Design the part that links the two planetary stages in our small joint drive. It collects the torque of the three first-stage planets and hands it to the second stage's sun.

Seen along the common axis, the planets' pins stand at 30, 150 and 270 degrees on a radius of 8.25 mm. Their shanks are 2.512 mm thick, under a 3 mm shoulder. The second sun has 12 teeth of module 0.5 (20 degrees, shift +0.3), one of them at 0 degrees. At its end they are turned down to 6.5 mm diameter; their roots lie on 5.05 mm. It must sit in your part without play.

Everything turns inside a ring gear whose tooth tips lie on 26 mm. First and second planets leave 2.7 mm between their faces. Peak torque is 1.8 N m, in grease. We need 1,000 a year.

A plain disc does this, 22 mm across and 2.5 mm thick. It keeps 0.1 mm of play to the planets on either side and 2 mm to the ring's teeth, and leaves 1.5 mm of steel outside the pin holes.

The sun's own teeth serve as the spline, so it needs no key. I broach the matching hole 0.045 mm tight on tooth thickness and 0.03 mm tight on the tip diameter. Its inner points stop at 5.45 mm diameter, clear of the sun's root fillets. At 1.8 N m the flanks carry about 600 N on 12 x 0.5 x 2.5 = 15 mm², or 40 MPa.

The pin holes are reamed to 2.5 mm, a press fit of 0.012 mm, and the pins' shoulders stop on the disc's face. I turn it from 42CrMo4, which is strong enough for these fits and can still be broached.

CAD program (FreeCAD, mm):

```python
"""Small carrier."""

import math
import FreeCAD as App
import Part
from FreeCAD import Vector


def polar(r, angle):
    return r * math.cos(math.radians(angle)), r * math.sin(math.radians(angle))


PRESS = 0.03  # interference of press fits between made pieces


class GearSet:
    """Two planetary stages with the same teeth in one fixed ring; the second is wider, for its torque."""

    def __init__(self, module, sun, planet, carrier_d):
        self.module = module
        self.sun = sun
        self.planet = planet
        self.carrier_d = carrier_d

    orbit = property(lambda g: g.module * (g.sun + g.planet) / 2)


SMALL = GearSet(0.5, 12, 21, 22)  # 30.25 : 1
PRESSURE_ANGLE, SHIFT, BACKLASH = 20, 0.3, 0.02  # suns are shifted out, planets and rings in
SPLINE_ADDENDUM, SPLINE_DEDENDUM = 0.2, 0.85  # in modules, where the second sun sits in the carrier
CARRIER_T = 2.5
PIN_ANGLES = (30, 150, 270)
CARRIER_HOLE = 2.5


def pin_circle(g):
    return [Vector(*polar(g.orbit, a)) for a in PIN_ANGLES]


def flank_points(module, teeth, shift, thin, root, tip, count=3):
    """(radius, angle from the tooth's middle) along an involute flank; thin comes off the tooth at the pitch circle."""
    alpha = math.radians(PRESSURE_ANGLE)
    base = module * teeth / 2 * math.cos(alpha)
    half = (math.pi / 2 + 2 * shift * math.tan(alpha) - thin / module) / teeth + math.tan(alpha) - alpha
    low, high = (math.sqrt(max(r / base, 1) ** 2 - 1) for r in (root, tip))
    rolls = [low + (high - low) * k / (count - 1) for k in range(count)]
    return [(base * math.hypot(1, t), math.degrees(half - t + math.atan(t))) for t in rolls]


def tooth_outline(module, teeth, shift, thin, addendum=1, dedendum=1.25, count=5):
    """Corners of a toothed outline with a tooth on +x, as a broach cuts it."""
    root, tip = (module * (teeth / 2 + shift + h) for h in (-dedendum, addendum))
    flank = flank_points(module, teeth, shift, thin, root, tip, count)
    flank = [(root, flank[0][1])] * (flank[0][0] > root + 0.01) + flank
    tooth = [(r, -a) for r, a in flank] + flank[::-1]
    return [Vector(*polar(r, a + 360 * k / teeth)) for k in range(teeth) for r, a in tooth]


def carrier_spline(g):
    """Tight on the flanks and the tips; clear of the hobbed root fillets."""
    return tooth_outline(g.module, g.sun, SHIFT, BACKLASH + 1.5 * PRESS, SPLINE_ADDENDUM - PRESS / 2 / g.module, SPLINE_DEDENDUM, count=6)


g = SMALL

outline = carrier_spline(g)
spline = Part.Face(Part.makePolygon(outline + outline[:1])).extrude(Vector(0, 0, CARRIER_T))

carrier = Part.makeCylinder(g.carrier_d / 2, CARRIER_T).cut(spline)
for p in pin_circle(g):
    carrier = carrier.cut(Part.makeCylinder(CARRIER_HOLE / 2, CARRIER_T, p))

result = carrier
Part.show(result)
```
